Six magnets in each of two rows are glued round the core of a servo rotor, and this sheet, needed 1,000,000 times a year, is what the core is stacked from. About the shaft's axis, the seat is knurled and 14.04 mm across; the magnets have an inner radius of 11.33 mm, span 51.4° each and are centred every 60° from 0°, and the second row must sit 10° further round than the first. The core passes 3.4 Nm at up to 6000 rpm and a steady flux of 4.2 µWb per millimetre of length.

The flux turns with the rotor and hardly changes, so thin electrical steel would bring nothing. Plain DC01, 1 mm thick, halves the sheets to handle compared with 0.5 mm, and one compound stroke cuts bore, holes and outline true to each other.

The 14 mm bore presses onto the knurl by 0.04 mm. The core is 22.6 mm across, which leaves a ring of 4.3 mm at about 1 T. Six ribs, 1.5 mm wide and 1 mm high, stand between the magnets with 0.1 mm a side and place them for gluing.

Both rows use the same sheet. Two 1.2 mm index holes lie 5° off a magnet's centre. When the second pack is turned over on the same press pins, its ribs come out 10° round from the first.

The part in build123d (millimetres):

```python
"""Rotor lamination."""

import math
from build123d import *

CORE_SEAT_D = 14
ROTOR_SHEET, ROTOR_CORE_D, ROTOR_RIB_W, ROTOR_RIB_H = 1, 22.6, 1.5, 1
POLES = 6
MAGNET_SKEW = 10
INDEX_D = 1.2  # two holes, half the skew off a pole: on the press's pins, a pack that is turned over has the whole skew


def polar(radius, angle):
    return radius * math.cos(math.radians(angle)), radius * math.sin(math.radians(angle))


def turned(points, angle):
    """Points (x, y, ...) turned about the axis."""
    c, s = polar(1, angle)
    return [(x * c - y * s, x * s + y * c, *rest) for x, y, *rest in points]


def around(points, count):
    """Points repeated evenly round the axis."""
    return [p for k in range(count) for p in turned(points, 360 * k / count)]


INDEX_HOLES = around([polar((CORE_SEAT_D + ROTOR_CORE_D) / 4, MAGNET_SKEW / 2)], 2)


def rotor_corners():
    """A round core with six ribs, which place the magnets."""
    r, w = ROTOR_CORE_D / 2, ROTOR_RIB_W / 2
    foot, half = math.sqrt(r * r - w * w), math.pi / POLES - math.asin(w / r)
    rib = turned([(foot, -w, 0), (r + ROTOR_RIB_H, -w, 0.5), (r + ROTOR_RIB_H, w, 0.5), (foot, w, 0)], 180 / POLES)
    return around([(r / math.cos(half), 0, r - 0.05), *rib], POLES)


def outline(corners):
    with BuildSketch() as sketch:
        with BuildLine():
            FilletPolyline([c[:2] for c in corners], radius=[c[2] for c in corners], close=True)
        make_face()
    face = sketch.face()
    return face if face.normal_at().Z > 0 else -face


with BuildPart() as sheet:
    with BuildSketch():
        add(outline(rotor_corners()))
        Circle(CORE_SEAT_D / 2, mode=Mode.SUBTRACT)
        with Locations(INDEX_HOLES):
            Circle(INDEX_D / 2, mode=Mode.SUBTRACT)
    extrude(amount=ROTOR_SHEET)

result = sheet.part
```
